Through the middle of an indexing gearbox stands a fixed tube that carries the dial's lower bearing and passes air lines; they need a clear 25 mm. Heights are from the housing's base. The floor has a seat at 14 with a 40 mm bore through it, and eight M6 screws come up from below on a 56 mm circle. Oil lies above the floor. The taper bearing, bore 45 and width 15, has its lower face at 32, on a ground shim of nominally 0.6 mm. The turning hub, 78 mm across, starts at 33 and has a 46 mm bore from 50 to 120. At 141 a fixed flange with a 45 mm socket sits on the tube, held by eight M4 screws on 37 mm, the first at 22.5°. The bearing brings about 5,000 N down and 2,650 N sideways, centred at its lower face. Quantity: 600 a year.

The load enters low, so the tube is a stout foot with a plain stem. The sideways force acts 18 mm above the seat and tilts the foot with 48 N m. A flange 78 mm across and 16 mm thick spreads this on the floor.

The bearing's shim rests on a 53 mm shoulder at 31.4. Its ring of about 540 mm² sees 5,000 / 540 = 9.3 MPa, so C45 turned from bar is enough. The flange's top at 30 stays 3 mm below the turning hub.

An O-ring groove in the underside runs outside the screw circle, which keeps oil from the screws. The M6 holes are blind for the same reason. The stem is ground just under 45 mm, so the bearing slides on by hand, and its top end is chamfered. The bore is 28 mm throughout.

The part in CadQuery (millimetres):

```python
"""Centre tube."""

import cadquery as cq

G14, G12 = 13.16, 20.96  # ISO 228 G1/4 and G1/2
TAP_DRILL = {4: 3.3, 5: 4.2, 6: 5, 8: 6.8, G14: 11.8, G12: 19}
RUN_OUT = 2  # drilled depth beyond a thread
CORD, GROOVE_W, GROOVE_DEPTH = 2, 3, 1.5  # O-rings, squeezed 25%
SHIM = 0.6  # ground to suit each unit, from 0.2 to 1.1
SLIP, LEAD_IN = 0.03, 0.8  # play of the spigot in its bore; chamfer on the stem's top end
PUSH_FIT = 0.015  # g5 seats, for what is slid on by hand
SEAT_Z = 14
LOWER_Z = 32
BEVEL = 1
CENTRE_BORE = 28
CLAMP_PCD = 37
CENTRE_HOLES = 8
TUBE_D, TUBE_Z, TUBE_TOP, TUBE_FLANGE_D, TUBE_FLANGE_TOP, TUBE_SHOULDER_D = 45, 1, 141, 78, 30, 53
CONE_SEAT_D = TUBE_D - PUSH_FIT
TUBE_SHOULDER_Z = LOWER_Z - SHIM  # the shim on it brings the followers level with the cam's axis
TUBE_SPIGOT_D = 40
TUBE_PCD = 56
TUBE_RING_BORE = 68
THREAD = {4: 10, 5: 11, 6: 10}  # tapped depth for the unit's own screws


def cylinder(d, bottom, top):
    return cq.Workplane("XY", origin=(0, 0, bottom)).circle(d / 2).extrude(top - bottom)


def tapped(body, plane, pcd, count, start, d):
    """Tapped holes on a pitch circle, sunk against the plane's normal."""
    return (
        body.copyWorkplane(cq.Workplane(plane))
        .polarArray(pcd / 2, start, 360, count)
        .cboreHole(TAP_DRILL[d], d, THREAD[d], depth=THREAD[d] + RUN_OUT)
    )


def top(z):
    return cq.Plane(origin=(0, 0, z), xDir=(1, 0, 0), normal=(0, 0, 1))


def under(z):
    return cq.Plane(origin=(0, 0, z), xDir=(1, 0, 0), normal=(0, 0, -1))


spigot = cylinder(TUBE_SPIGOT_D - SLIP, TUBE_Z, SEAT_Z).edges("<Z").chamfer(BEVEL)
flange = (
    cylinder(TUBE_FLANGE_D, SEAT_Z, TUBE_FLANGE_TOP)
    .edges("<Z").chamfer(0.5)
    .edges(">Z").chamfer(BEVEL)
)
shoulder = cylinder(TUBE_SHOULDER_D, TUBE_FLANGE_TOP, TUBE_SHOULDER_Z)
cone_seat = cylinder(CONE_SEAT_D, TUBE_SHOULDER_Z, TUBE_TOP).edges(">Z").chamfer(LEAD_IN)

tube = (
    spigot.union(flange).union(shoulder).union(cone_seat)
    .cut(cylinder(CENTRE_BORE, TUBE_Z, TUBE_TOP))
    .faces("<Z").edges(cq.selectors.RadiusNthSelector(0)).chamfer(0.5)
)

groove = (
    cq.Workplane(top(SEAT_Z))
    .circle((TUBE_RING_BORE + CORD + GROOVE_W) / 2)
    .circle((TUBE_RING_BORE + CORD - GROOVE_W) / 2)
    .extrude(GROOVE_DEPTH)
)
tube = tube.cut(groove)

tube = tapped(tube, under(SEAT_Z), TUBE_PCD, 8, 0, 6)
tube = tapped(tube, top(TUBE_TOP), CLAMP_PCD, CENTRE_HOLES, 180 / CENTRE_HOLES, 4)

result = tube
```
